To keep its load level, a palletizing robot uses parallel linkages, and this part is their long link. It joins two pins, 1,200 mm apart and parallel. On each pin it runs on a pair of tapered roller bearings, 35 × 62 × 18 mm, behind two shaft seals of 45 × 65 × 7 mm, and any play there tilts the load. Each end may be 66 mm wide along its pin, and a lug stands 3 mm beside it. The steady force is a pull of 1.9 kN; allow 4.3 kN either way for hard stops. Each bearing pair must be greased in place, in a dusty hall. Output is 400 a year.

Two heavy eyes on a slim bar would be much cutting from solid, or welding followed by straightening. At 400 a year a sand casting in ductile iron gives both in one piece, parted in its middle plane with 1.5° of draft.

The bar is about 42 × 34 mm. It buckles only at some 130 kN, and 1.9 kN stretches it by about 0.01 mm, so it adds next to nothing to the tilt.

Each eye is 98 mm across and bored from both sides. A 65 mm seat takes the seal, and behind it a 62 mm seat with 0.04 mm of interference takes the bearing's cup. An 8 mm shoulder remains between the cups. Some 15 mm of iron is left around the seal.

Two M6 ports on opposite sides of each eye lead to the room between the cups. Grease enters by one, and air leaves by the other without lifting a seal.

The part in CadQuery (millimetres):

```python
"""Levelling rod."""

import math
import cadquery as cq

LOWER_ARM = 1200
DRAFT = 1.5
PITCH = {3: 0.5, 4: 0.7, 5: 0.8, 6: 1, 8: 1.25, 10: 1.5, 12: 1.75, 16: 2, 20: 2.5}
TAP_DRILL = {3: 2.5, 4: 3.3, 5: 4.2, 6: 5, 8: 6.8, 10: 8.5, 12: 10.2, 16: 14, 20: 17.5}
DRILL_POINT = 118
LEAD_IN = 0.8
PRESS = 0.04
ROD = dict(outside=62, width=18, shoulder=56, seal_d=65, seal=7)  # 32007
SEAL_SUNK = 0.5
SEAL_GAP = 3.5
NIPPLE_THREAD = 6
GREASE_WAY = 3
EYE_HALF = 33
EYE_R = 49
LEVEL_ROD = [(36, 10, 12), (21, 130, 300), (21, 1070, 300), (36, 1190, 12), (-36, 1190, 12), (-21, 1070, 300), (-21, 130, 300), (-36, 10, 12)]
LEVEL_ROD_HALF = 17


def outline(corners, y):
    """A wire of straight lines through corners (x, z, radius), in the side plane at y."""
    points = [cq.Vector(u, v) for u, v, _ in corners]
    sketch = cq.Workplane("XZ", origin=(0, y, 0))
    for k, p in enumerate(points):
        radius = corners[k][2]
        back = (points[k - 1] - p).normalized()
        on = (points[(k + 1) % len(points)] - p).normalized()
        half = back.getAngle(on) / 2
        start = p + back * (radius / math.tan(half))
        middle = p + (back + on).normalized() * (radius / math.sin(half) - radius)
        end = p + on * (radius / math.tan(half))
        sketch = sketch.lineTo(start.x, start.y) if k else sketch.moveTo(start.x, start.y)
        sketch = sketch.threePointArc((middle.x, middle.y), (end.x, end.y))
    return sketch.close().val()


def inset(corners, by):
    """The same outline with every side moved inward."""
    points, moved = [cq.Vector(u, v) for u, v, _ in corners], []
    for k, p in enumerate(points):
        a = (p - points[k - 1]).normalized()
        b = (points[(k + 1) % len(points)] - p).normalized()
        q = p + cq.Vector(0, 0, 1).cross(a + b) * (by / (1 + a.dot(b)))
        moved.append((q.x, q.y, corners[k][2] - by * math.copysign(1, a.cross(b).z)))
    return moved


def pad(corners, y, edge):
    """A drafted pad that rises from the parting to y, with its top edge rounded."""
    top = inset(corners, abs(y) * math.tan(math.radians(DRAFT)))
    solid = cq.Solid.makeLoft([outline(corners, 0), outline(top, y)], True)
    return cq.Workplane(obj=solid).faces(">Y" if y > 0 else "<Y").edges().fillet(edge)


def boss(z):
    """A round cast boss along Y, drafted away from the parting."""
    rim = EYE_R - EYE_HALF * math.tan(math.radians(DRAFT))
    return (
        cq.Workplane("XY", origin=(0, 0, z))
        .polyline([(0, -EYE_HALF), (rim, -EYE_HALF), (EYE_R, 0), (rim, EYE_HALF), (0, EYE_HALF)])
        .close()
        .revolve(360, (0, 0), (0, 1))
    )


def bearing_seats(z):
    """A seat for a seal and one for a cup behind each face of an eye, with the shoulder between the cups."""
    seal_r, cup_r, shoulder_r = ROD["seal_d"] / 2, (ROD["outside"] - PRESS) / 2, ROD["shoulder"] / 2
    seal_y = EYE_HALF - SEAL_SUNK - ROD["seal"]
    cup_y = seal_y - SEAL_GAP - ROD["width"]
    profile = [
        (0, EYE_HALF),
        (seal_r + LEAD_IN, EYE_HALF),
        (seal_r, EYE_HALF - LEAD_IN),
        (seal_r, seal_y),
        (cup_r + LEAD_IN, seal_y),
        (cup_r, seal_y - LEAD_IN),
        (cup_r, cup_y),
        (shoulder_r, cup_y),
    ]
    return (
        cq.Workplane("XY", origin=(0, 0, z))
        .polyline(profile + [(r, -y) for r, y in reversed(profile)])
        .close()
        .revolve(360, (0, 0), (0, 1))
    )


def grease_way(z, angle):
    """A tapped seat on the rim of an eye, and the way that leads to the room between the two cups."""
    r, core, way = NIPPLE_THREAD / 2, TAP_DRILL[NIPPLE_THREAD] / 2, GREASE_WAY / 2
    thread = EYE_R - 8
    end = thread - 3 * PITCH[NIPPLE_THREAD]
    point = end - (core - way) * math.tan(math.radians(90 - DRILL_POINT / 2))
    inner = ROD["shoulder"] / 2 - 2
    return (
        cq.Workplane("XY")
        .polyline([(EYE_R, 0), (EYE_R, r), (thread, r), (thread, core), (end, core), (point, way), (inner, way), (inner, 0)])
        .close()
        .revolve(360, (0, 0), (1, 0))
        .rotate((0, 0, 0), (0, 1, 0), -angle)
        .translate((0, 0, z))
    )


ROD_EYES = [0, LOWER_ARM]

part = pad(LEVEL_ROD, LEVEL_ROD_HALF, 10).union(pad(LEVEL_ROD, -LEVEL_ROD_HALF, 10))
for z in ROD_EYES:
    part = part.union(boss(z))

# The inside corners between the web and the eyes
for z in (EYE_R, LOWER_ARM - EYE_R):
    part = part.edges(cq.selectors.NearestToPointSelector((0, -LEVEL_ROD_HALF, z))).fillet(0.8 * (EYE_HALF - LEVEL_ROD_HALF))

for z, angle in zip(ROD_EYES, (10, -10)):
    part = part.cut(bearing_seats(z)).cut(grease_way(z, angle)).cut(grease_way(z, angle + 180))

result = part
```
